Needed: 90,000 a year of a contact that joins two AA cells lying end to end, with a plastic divider between them. Datum: the divider's lower edge, heights upward in mm.

- Divider: 2.4 thick, drafted slightly thicker upward; its lowest 1.6 tapers to 1.2 at the edge.
- Ribs on both faces stand 0.9 proud, 16.4 apart at the lower edge and about 0.1 closer at mid-height.
- Cell axis at 6. Other ribs block everything above 10.
- One face meets a cell's plus pip, 5.1 across. On the other a spring, 6.8 across, is soldered; it presses with 5 N.
- Pushed on from below by hand. It must not drop out when the cells are changed.
- Carries 0.45 A, indoors.

The current has to pass round the divider's lower edge, so the contact is a U-shaped clip: both contact faces and the link between them in one strip. It is stamped from 0.3 mm brass in a progressive die and nickelled.

The legs are 2.4 mm apart inside. The divider's tapered edge guides them on; above it the draft spreads their tips by almost 0.2 mm, which makes them grip. They are 10 mm high, up to the ribs above, and so cover the spring, which reaches from 2.6 to 9.4 mm.

The clip is 16 mm wide and slides between the ribs. Each leg has a barb on both edges, 0.4 mm proud. The barbs slope upward, so they let the clip go on, then bite about 0.25 mm into the ribs when it is pulled down. No screw or fold is needed.

CAD program (CadQuery, mm):

```python
"""Link contact."""

import cadquery as cq

CELL_Z = 38.5
DIVIDER_T = 2.4
DIVIDER_Z = 32.5
STRIP_T = 0.3
STRIP_R = 0.3
PLATE_TOP = 4
CLIP_W, BARB_H, BARB_L, BARB_Z = 16, 0.4, 2.5, 5.5  # the link contacts; their barbs bite into the divider's ribs
LINK_LEG = CELL_Z + PLATE_TOP - DIVIDER_Z

half = (DIVIDER_T + STRIP_T) / 2
inner = half - STRIP_T / 2
outer = half + STRIP_T / 2
outer_r = STRIP_R + STRIP_T

link = (
    cq.Workplane("XZ")
    .workplane(offset=-CLIP_W / 2)
    .moveTo(-outer, LINK_LEG)
    .lineTo(-outer, outer_r - STRIP_T)
    .tangentArcPoint((-outer + outer_r, -STRIP_T), relative=False)
    .lineTo(outer - outer_r, -STRIP_T)
    .tangentArcPoint((outer, outer_r - STRIP_T), relative=False)
    .lineTo(outer, LINK_LEG)
    .lineTo(inner, LINK_LEG)
    .lineTo(inner, STRIP_R)
    .tangentArcPoint((inner - STRIP_R, 0), relative=False)
    .lineTo(-inner + STRIP_R, 0)
    .tangentArcPoint((-inner, STRIP_R), relative=False)
    .lineTo(-inner, LINK_LEG)
    .close()
    .extrude(CLIP_W)
)
for x in (-half, half):
    for j in (-1, 1):
        barb = [(j * CLIP_W / 2, BARB_Z), (j * (CLIP_W / 2 + BARB_H), BARB_Z), (j * CLIP_W / 2, BARB_Z + BARB_L)]
        link = link.union(
            cq.Workplane("YZ").workplane(offset=x - STRIP_T / 2).polyline(barb).close().extrude(STRIP_T),
            clean=False,
        )

result = link
```
